Inside each fork of a pallet truck a strut pushes the load roller down. It is built up between two pins 894 mm apart, and you design the straight middle length.

Its front end lies 130 mm behind the front pin. It receives a right-hand M24 stud there, engaged by 25 mm and turned to adjust the strut's length. Its rear end lies 250 mm ahead of the rear pin and meets a steel eye of 20 × 26 mm section, permanently joined.

The strut carries 21 kN in compression at the rated load, and 43 kN when one roller bears everything. With the forks lowered, the fork's top plate passes 18 mm above the strut's axis at the rear end of your part. The underside is open to floor dirt and damp. 400 a year.

Buckling and headroom settle this piece. A solid bar of 32 has I = 51,500 mm⁴. Taken over the full 894 between pins it buckles at π² × 210,000 × 51,500/894² = 133 kN, three times the worst load. The stud and the eye are thinner and will lower that somewhat. A thicker bar would soon touch the fork, because at 32 there are 2 mm left under its top plate.

S355 round bar needs only facing to 514 mm and one tapped end, and it welds to the eye. The M24 thread runs 35 deep, in a hole of 45, so there are 10 of thread beyond the stud's normal 25 for shortening the strut. Round the thread the wall is 4 mm: 352 mm² of steel, which sees 60 MPa at 21 kN and 122 at 43. The rod is zinc plated after welding, against the damp.

CAD program (FreeCAD, mm):

```python
"""Push rod."""

import FreeCAD as App
import Part
from FreeCAD import Vector
from math import asin, cos, degrees, hypot, radians, sin

LIFT = 120
ARM = 200
ROCKER = 135
CRANK_ARM, CRANK_ANGLE, ROCKER_ARM, ROCKER_ANGLE = 55, -96, 36, 94  # these arms keep the forks level within 0.3
ROLLER_D = 80
SHAFT = (422, 225)
ROCKER_PIVOT = (1300, 148)
SWING = degrees(asin(LIFT / 2 / ARM))
DROOP = degrees(asin((ROCKER_PIVOT[1] - ROLLER_D / 2) / ROCKER))
ROD_D = 32
ROD_THREAD = (24, 35, 45)
EYE_L = 250
CLEVIS_L = 75
ADJUSTER_THREAD = 45
ADJUSTER_HEX = 15
ENGAGED = 25
DOWN = Vector(0, 0, -1)


def polar(r, angle, about=(0, 0)):
    return about[0] + r * cos(radians(angle)), about[1] + r * sin(radians(angle))


def drill(part, start, way, d, depth, point=False):
    """A hole that enters at start and goes along way; point leaves the drill's cone."""
    part = part.cut(Part.makeCylinder(d / 2, depth, start, way))
    if point:
        part = part.cut(Part.makeCone(d / 2, 0, 0.3 * d, start + way * depth, way))
    return part


ROD_HEEL = polar(CRANK_ARM, SWING + CRANK_ANGLE, SHAFT)
ROD_TOE = polar(ROCKER_ARM, ROCKER_ANGLE - DROOP, ROCKER_PIVOT)
ROD_L = hypot(ROD_TOE[0] - ROD_HEEL[0], ROD_TOE[1] - ROD_HEEL[1])
ADJUSTER_Y = CLEVIS_L - ENGAGED + ADJUSTER_THREAD
PUSH_ROD_Y = ADJUSTER_Y + ADJUSTER_HEX + ADJUSTER_THREAD - ENGAGED
PUSH_ROD_L = ROD_L - EYE_L - PUSH_ROD_Y


def make_push_rod():
    """A strut without a neck, which buckles at five times its load; the adjuster in its end sets the fork level with both ends pinned.

    Drawn upright: the tapped front end is at z = 0, and the rear end points down."""
    thread, thread_depth, hole_depth = ROD_THREAD
    part = Part.makeCylinder(ROD_D / 2, PUSH_ROD_L, Vector(0, 0, 0), DOWN)
    part = drill(part, Vector(0, 0, 0), DOWN, thread, thread_depth)  # M24
    part = drill(part, Vector(0, 0, 0), DOWN, 21, hole_depth, point=True)
    return part


result = make_push_rod()
Part.show(result)
```
